- Needed: 2,000 a year, to keep falling dirt off the guides of a two-jaw gripper.
- Datum: centre of the head; Z 0 is the top of a fixed centre rail, 5.4 mm wide along X, with M1.6 threads at X ±6.
- Head: 55 mm long, with lips at Y ±10.
- Moving sliders run 0.3 mm below Z 0; the jaw blocks' undersides pass at Z 2.
- One jaw's neck fills Y 3.3 to 8 and sweeps X 0.5 to 27. Its outer 4 mm also reaches in to Y 0, sweeping X 10 to 27, with a 1.5 mm radius in the corner. The other jaw is the same after a half turn about Z.
- Load: only dirt and handling. Dry room; nothing may touch the jaws.

The cover has 2 mm of height between the rail and the passing jaw blocks. A flat 1.5 mm sheet leaves 0.5 mm above it and is thick enough for countersunk M1.6 heads to lie flush. I laser-cut it from 304 stainless, which needs no coating, then drill and countersink the two holes in a jig.

It rests on the centre rail and reaches out over both lanes, 0.3 mm short of the head's lips and ends. Two opposite corners are cut away for the necks. The cut edges stay 0.5 mm from each neck at its closed position and along its sides, and the stepped edge follows the inward part of the neck with the same 1.5 mm radius.

The outline repeats after a half turn, so the cover cannot be fitted the wrong way round in plan. The cut-away corners stay open to dirt wherever the jaw has moved off. Neck and jaw block both end at Y 8, so a 2 mm strip between each jaw and the head's lip stays open at every position.

CAD program (FreeCAD, mm):

```python
"""Dust cover."""

import math
import FreeCAD as App
import Part
from FreeCAD import Vector

WIDTH = 55
STROKE, OPEN_GAP = 13, 27  # travel of one jaw; between the open jaws
M16_CLEAR = 1.8
FLAT_SINK = {1.6: 3.6, 2: 4.4}  # ISO 15065 countersinks, in which ISO 7046 heads lie flush
CUT_PLAY = 0.3
COVER_T, COVER_GAP = 1.5, 0.5  # the cover's thickness; between the cover and a jaw
REBATE_W = 20
RACE_GAP = 0.6  # between a slider and a rail
CENTRE_W = 5.4
COVER_SCREW_X = 6
JAW_L = 13.5
HEEL_L = 4
SLIDER_IN = CENTRE_W / 2 + RACE_GAP
HEEL_R = 1.5  # the cutter's corner between heel and neck


def diagonal(x, y):
    return [(x, y), (-x, -y)]


COVER_SCREWS = diagonal(COVER_SCREW_X, 0)


def through_hole(d, deep, mouth):
    """Countersunk at 90 degrees to the diameter of its mouth."""
    sink = (mouth - d) / 2
    down = Vector(0, 0, -1)
    cone = Part.makeCone(mouth / 2, d / 2, sink, Vector(0, 0, 0), down)
    return cone.fuse(Part.makeCylinder(d / 2, deep - sink, Vector(0, 0, -sink), down))


def dust_cover_outline():
    """Two opposite corners are cut away, for the necks and heels of the jaws."""
    x, y, shut = WIDTH / 2 - CUT_PLAY, REBATE_W / 2 - CUT_PLAY, OPEN_GAP / 2 - STROKE - COVER_GAP
    heel, inner, r = shut + JAW_L - HEEL_L, SLIDER_IN - COVER_GAP, COVER_GAP
    half = [(x, -y, r), (x, -COVER_GAP, r), (heel, -COVER_GAP, r), (heel, inner, HEEL_R), (shut, inner, r), (shut, y, r)]
    return half + [(-a, -b, r) for a, b, r in half]


def outline(corners):
    """A face with square corners, each given as (x, y, radius)."""
    points = [Vector(x, y, 0) for x, y, _ in corners]
    arcs = []
    for i, (_, _, r) in enumerate(corners):
        p = points[i]
        u = (points[i - 1] - p).normalize() * r
        v = (points[(i + 1) % len(points)] - p).normalize() * r
        arcs.append((p + u, p + (u + v) * (1 - math.sqrt(0.5)), p + v))
    edges = []
    for i, (start, middle, end) in enumerate(arcs):
        edges.append(Part.LineSegment(arcs[i - 1][2], start).toShape())
        edges.append(Part.Arc(start, middle, end).toShape())
    return Part.Face(Part.Wire(edges))


cover = outline(dust_cover_outline()).extrude(Vector(0, 0, COVER_T))
for x, y in COVER_SCREWS:
    hole = through_hole(M16_CLEAR, COVER_T, FLAT_SINK[1.6])
    cover = cover.cut(hole.translated(Vector(x, y, COVER_T)))

result = cover.removeSplitter()
Part.show(result)
```
